Four screws pass through the front wall of an outdoor charger beside its socket, and rain can reach them. This seal keeps that water out; 20,000 a year, −20 to +50 °C.

Measure from the socket's axis on the wall's outer face, y toward the top. All sizes are in mm.

- Wall: flat, with 3.8 holes at (±28, ±28) for 3.5 screws, and a central opening reaching up to 31.5 from the axis.
- Socket body: comes through the opening as a circle of radius 28.7 with a flat at y = 21.7.
- Socket ring: clamps the seal. It has a recess of 93 diameter and 1.6 depth, and its rim stops hard on the wall. Bosses about 7 across press round each screw, and a wall presses between radii 35 and 37.
- Flap: when shut, its two feet land at radius 31.7 to 33.2, 2.0 above the wall.

The hard stop leaves 1.6 mm, so the seal's thickness alone sets the squeeze. Solid EPDM sheet of 2 mm is squeezed by 20%, and it stands up to weather and frost. Everything is flat, so a steel-rule die cuts it in one stroke.

One piece does the work of four loose washers and can't be left out at one screw. Its outside is 92 mm across, which leaves at least 0.5 mm all round in the ring's recess. The screw holes are 3.6 mm, close round the 3.5 screws. The narrowest web, outside each hole, is 4.6 mm.

The middle is cut to the socket body's outline but about 0.3 mm smaller, so the rubber hugs the body where it passes through.

Where the flap's feet land, nothing clamps the sheet, and it keeps its full 2 mm. They therefore meet rubber.

The part in CadQuery (millimetres):

```python
"""Socket gasket."""

import math

import cadquery as cq

RING_R = 50
RING_WALL = 2.5
GASKET = 2
SOCKET_SCREWS = [(x, y) for x in (-28, 28) for y in (-28, 28)]
WELL_R = 25.9
WELL_FLAT = 18.9
BODY_WALL = 2.5


def well(height, grow=0):
    """The Type 2 outline: a circle with a flat on top."""
    r = WELL_R + grow
    flat = WELL_FLAT + grow
    x = math.sqrt(r**2 - flat**2)
    return (
        cq.Workplane("XY")
        .moveTo(-x, flat)
        .threePointArc((0, -r), (x, flat))
        .close()
        .extrude(height)
    )


result = (
    cq.Workplane("XY")
    .circle(RING_R - RING_WALL - 1.5)
    .pushPoints(SOCKET_SCREWS)
    .circle(1.8)
    .extrude(GASKET)
    .cut(well(GASKET, BODY_WALL))
)
```
